A pool robot's cable is held up near the robot by hollow floats, each made of two halves. The other half exists; this one closes it. Each half should add at least 0.6 N of net lift and stay tight at 2 m depth.

Datum: the seam plane, on the float's axis. At the seam the other half is 57.2 mm across outside. Its inner edge has a rebate, 54.8 mm across and 2.1 deep, with a shoulder that reaches in to 52.4 mm. Its central tube for the cable has a 10 mm bore and is 13.6 mm across outside, ending flush with the seam. The cable is 9 mm thick and must slide freely; ties on it stop the float at both ends.

The halves are joined for good, in polypropylene's usual way or another that suits both. The other half is polypropylene. Sun and chlorine; 40,000 a year.

To be joined for good and watertight, it should be the same polypropylene as its partner, so the two can be welded. There are two welds: the outer wall, and the tube's flat end.

A lip 54.7 mm across reaches 2 mm past the seam plane and enters the rebate with 0.05 mm of play on the radius. It centres both seams and bridges the joint on the inside.

A weld melts away about 0.5 mm of each half. Weld faces that ended at the seam plane would have nothing to spare for that, and the lip would strike the rebate's shoulder after 0.1 mm, so the halves couldn't be welded tight. The outer wall's face and the tube's end therefore both stand 1 mm past the seam plane, with the lip's tip 1 mm beyond them. The weld brings the float to its length of 104 mm and leaves the lip 0.1 mm short of the shoulder. The tube's weld also squeezes a bead into the bore, where the cable has only 0.5 mm all round, so a 10 mm drill clears the bore after welding.

Outside, the half is 52 mm long from the seam plane and rounds off from 57.2 mm to 36 mm at its end, so it doesn't catch. It displaces about 97 cm³, or 0.95 N. Walls of 2.4 mm weigh about 0.22 N, which leaves 0.7 N of lift. At 2 m the water presses with only 20 kPa, and the curved wall and the tube in the middle hold the end up well.

The tube's bore widens from 10 to 11 mm at the outer end, which is draft for the mould and an easy way in for the cable.

The part in FreeCAD (millimetres):

```python
"""Float lid."""

import math
import FreeCAD as App
import Part
from FreeCAD import Vector

DRAFT = 1.5
LEAN = math.tan(math.radians(DRAFT))
FLOAT_L, FLOAT_R, FLOAT_END_R, FLOAT_BORE, FLOAT_WALL = 104, 29, 18, 10, 2.4


def rounded_arc(start, end, lean, radius):
    """An arc that leaves start at the given lean and aims for end, rounded into the flat at end's height."""
    normal = Vector(-1, 0, -lean).normalize()
    chord = end - start
    arc_r = chord.dot(chord) / (2 * chord.dot(normal))
    centre = start + normal * arc_r

    # the rounding touches the arc from inside and the flat from below
    z = end.z - radius
    x = centre.x + math.sqrt((arc_r - radius) ** 2 - (z - centre.z) ** 2)
    round_centre = Vector(x, 0, z)
    outward = (round_centre - centre).normalize()
    touch = centre + outward * arc_r
    flat = Vector(x, 0, end.z)

    arc_mid = centre + ((start - centre) + (touch - centre)).normalize() * arc_r
    round_mid = round_centre + (outward + Vector(0, 0, 1)).normalize() * radius
    edges = [Part.Arc(start, arc_mid, touch).toShape(), Part.Arc(touch, round_mid, flat).toShape()]
    return edges, flat


def make_float_half(lipped):
    """Half a float with its cable tube; z = 0 is the seam, where a lip locates the two for welding."""
    length, wall, tube = FLOAT_L / 2, FLOAT_WALL, FLOAT_BORE / 2
    split_r = FLOAT_R - wall / 2
    melt = 1 if lipped else 0  # the lid's weld faces stand this far past the seam, for what melts off both halves
    seam = [(FLOAT_R - wall + 0.05, -2), (split_r - 0.05, -2), (split_r - 0.05, -melt), (FLOAT_R + melt * LEAN, -melt)] if lipped else [(FLOAT_R - wall, 2.1), (split_r, 2.1), (split_r, 0)]

    outer_start = Vector(FLOAT_R - 0.4, 0, 0)
    inner_start = Vector(FLOAT_R - wall - 0.4, 0, 2.1)
    outside, outer_flat = rounded_arc(outer_start, Vector(FLOAT_END_R, 0, length), LEAN, 5)
    inside, inner_flat = rounded_arc(inner_start, Vector(FLOAT_END_R - wall + 0.8, 0, length - wall), 1.5 * LEAN, 2.6)

    tube_line = Part.makePolygon([
        outer_flat,
        Vector(tube + 0.5, 0, length),
        Vector(tube, 0, -melt),
        Vector(tube + 1.8, 0, -melt),
        Vector(tube + 2.5, 0, length - wall),
        inner_flat,
    ])
    seam_points = [inner_start] if lipped else []
    seam_points += [Vector(r - 0.4, 0, z) for r, z in seam]
    seam_line = Part.makePolygon(seam_points + [outer_start])

    edges = outside + tube_line.Edges + inside[::-1] + seam_line.Edges
    section = Part.Face(Part.Wire(Part.sortEdges(edges)[0]))
    return section.revolve(Vector(0, 0, 0), Vector(0, 0, 1), 360)


result = make_float_half(True)
Part.show(result)
```
